When the power fails, a coil spring has to push the ice cream valve shut. This small part passes the spring's force to the valve's actuator rod.

Set z = 0 where the spring's lower end bears, on the rod's axis. The spring is 32 mm outside, of 3 mm wire, and presses down with 125 N shut and 270 N open. The rod is 10 mm across and has a cross hole for a 4 mm pin, 20 mm long, at z = −6. With the valve shut, a fixed plate lies below with its top at z = −5 and a 26 mm opening round the rod; the part must not touch it. From there it moves up 32 mm. The valve's piston, 24 mm across, hangs on the same rod with its top at z = −11. An inductive switch stands 17 mm from the axis, level with z = 0, and must see the part when the valve is shut.

It works above open food and is rinsed. 200 a year.

It sits over food and must be seen by an inductive switch, so it is metal that doesn't rust: 304, turned from bar.

A flange 32 mm across carries the spring's whole end coil and leaves 1 mm to the switch. It is 2 mm thick, which keeps its underside 3 mm off the plate. Above it a 25 mm pilot, 5 mm high with a tapered tip, centres the spring; the coil is 26 mm inside, so there is 0.5 mm all round.

Below, a hub of 20 mm runs down through the plate's opening with 3 mm to spare. It holds the pin, in a reamed 4 mm hole 6 mm under the spring's face. At 270 N the pin sees 270 / (2 × 12.6) = 11 MPa in shear, and the hub's walls 270 / (4 × 9.9) = 7 MPa.

The bore is 10.1 mm, a sliding fit on the rod.

The model, in CadQuery:

```python
"""Spring seat. Pinned on the actuator's rod; z = 0 carries the spring"""

import cadquery as cq

CYLINDER_Z = 1183
ACTUATOR_Z = 1347
SEAT_PIN, SPRING_FOOT = 88, 94  # over the cylinder's axis
DRAW_SPRING = (3, 32, 7.5, 98, ACTUATOR_Z - CYLINDER_Z - SPRING_FOOT)  # wire, outside, coils, free and fitted length: 125 N shut, 270 N open

pin, flange, pilot = SEAT_PIN - SPRING_FOOT, DRAW_SPRING[1] / 2, DRAW_SPRING[1] / 2 - DRAW_SPRING[0] - 0.5
seat = (
    cq.Workplane("XZ")
    .polyline([(5.05, pin - 4), (10, pin - 4), (10, -2), (flange, -2), (flange, 0), (pilot, 0), (pilot, 4), (pilot - 1, 5), (5.05, 5)])
    .close()
    .revolve(360, (0, 0), (0, 1))
)
seat = seat.cut(cq.Workplane("YZ").center(0, pin).circle(4 / 2).extrude(flange, both=True))

result = seat
```
